A 45 mm pivot pin in a cart's wheel unit must neither turn nor creep out of its seats. The part asked for locks it, and has to come off quickly when the pin is drawn.

Measure from the pin's axis, on the outer face of the steel cheek that holds the pin.

- The pin has a slot across its upper side, 8.3 mm wide along the axis. The slot starts 0.1 mm inside the cheek's face, and its flat floor lies 16 mm above the axis.
- The cheek offers two M8 threads, 33 mm above the axis and 17 mm to either side. It is 64 mm wide there and stays so up to 51 mm.
- Friction in the seats holds most of the drag on the pin. Allow 5 kN along the axis for the rest.
- The place is close to the floor, wet and gritty at times.
- 80 a year.

A plain plate in the slot blocks both movements at once. Its faces stop the pin from sliding, and its straight lower edge lies over the flat and stops it from turning. I cut it from 8 mm S355. Rolled sheet of that size can be 0.3 mm or more over and would then jam in the 8.3 mm slot, so gauge the sheet before cutting and use none above 8.2 mm.

The plate is 60 × 34 mm with 3 mm corners. Its lower edge is 16.1 mm above the axis, so it clears the flat by 0.1 mm and reaches about 6 mm into the pin. The outline stays within the cheek on all sides.

Two 9 mm holes take the M8 screws. The weakest section is the line through them: 5 kN at a lever of about 14 mm, on 42 mm of steel 8 mm thick, gives some 155 MPa. The screws are all that has to be undone to free the pin.

Laser cutting gives the finished shape. Tumbling takes off the burr, and zinc plating suits the wet floor without building up in the slot as paint would.

The model, in CadQuery:

```python
"""Keeper plate."""

import cadquery as cq

PIN_FLAT = 16
CHEEK_W = 64
KEEPER_T, KEEPER_H, KEEPER_HOLES = 8, 34, ((-17, 33), (17, 33))
CLEARANCE = {3: 3.2, 4: 4.5, 5: 5.5, 6: 6.6, 8: 9, 10: 11, 12: 13.5, 16: 17.5}  # ISO 273

keeper = (
    cq.Workplane("XY")
    .center(0, PIN_FLAT + 0.1 + KEEPER_H / 2)
    .rect(CHEEK_W - 4, KEEPER_H)
    .extrude(KEEPER_T)
    .edges("|Z")
    .fillet(3)
)
holes = cq.Workplane("XY").pushPoints(KEEPER_HOLES).circle(CLEARANCE[8] / 2).extrude(KEEPER_T)

result = keeper.cut(holes)
```
